Two plastic covers of a robot meet edge to edge on top of a pillar, under a small clamp plate. This part holds the stack down and is undone by hand at every service. Datum: the pillar's top face.

- The pillar has an M5 thread, 13 mm deep.
- The covers are 6.4 mm thick there, with a 6 mm hole along their joint.
- The clamp plate lies on them, 3 mm thick, with a 5.5 mm hole. Its top is 9.4 mm above the datum.
- It is tightened with the fingers only, to about 0.5 N m, and must open without a tool.
- No other part limits the room above.
- Each robot has two such places, so 12 are needed a year.

Turning the knob and its stud in one piece leaves no joint between them to work loose. The whole knob can still shake loose in the pillar, or get lost once it is off, so check by hand before each match that it is tight. It is made of 6061 bar, threaded and anodised.

The stud is 19 mm long. Less the 9.4 mm stack, 9.6 mm enters the pillar, nearly twice the diameter, and it cannot reach the end of the thread before it clamps. A 3.8 mm undercut below the shoulder lets the thread run out, so the shoulder sits flat. This is the weakest section: 0.5 N m gives about 500 N of pull, or 44 MPa.

Above it, a 10 mm neck lifts the head 10 mm off the plate. The head is 22 mm wide and 7 mm thick and stands out 6 mm all round the neck, so fingertips can get under it. Its edges are chamfered 0.8 mm.

The rim has a straight knurl of 1 mm pitch over its full width between the chamfers, rolled before anodising. A smooth rim would give too little grip. 0.5 N m across 22 mm asks 23 N from each of two fingers; at a friction of about 0.4 that would be a pinch of 57 N, more than many fingertips can give, and sweat or oil would make it worse. Skin presses into the knurl's 69 grooves, 0.4 mm deep, and pushes on their sides as well; taken as twice the hold, that brings the pinch down to about 28 N.

The part in CadQuery (millimetres):

```python
"""Cover knob. Z runs up from the shoulder's underside, which lies on the clamp plate, 9.4 mm above the pillar's top face."""

from math import sqrt
import cadquery as cq


def make_cover_knob():
    profile = [
        (0, -19), (1.9, -19), (2.5, -18.4), (2.5, -2), (1.9, -2), (1.9, 0), (5, 0), (5, 10),
        (10.2, 10), (11, 10.8), (11, 16.2), (10.2, 17), (0, 17),
    ]
    part = cq.Workplane("XZ").polyline(profile).close().revolve(360, (0, 0), (0, 1))
    knurl = (  # straight knurl of 1 mm pitch, which runs out in the chamfers
        cq.Workplane("XY", origin=(0, 0, 10))
        .polarArray(11, 0, 360, 69)
        .polygon(4, 0.6 * sqrt(2))
        .extrude(7)
    )
    return part.cut(knurl)


result = make_cover_knob()
```
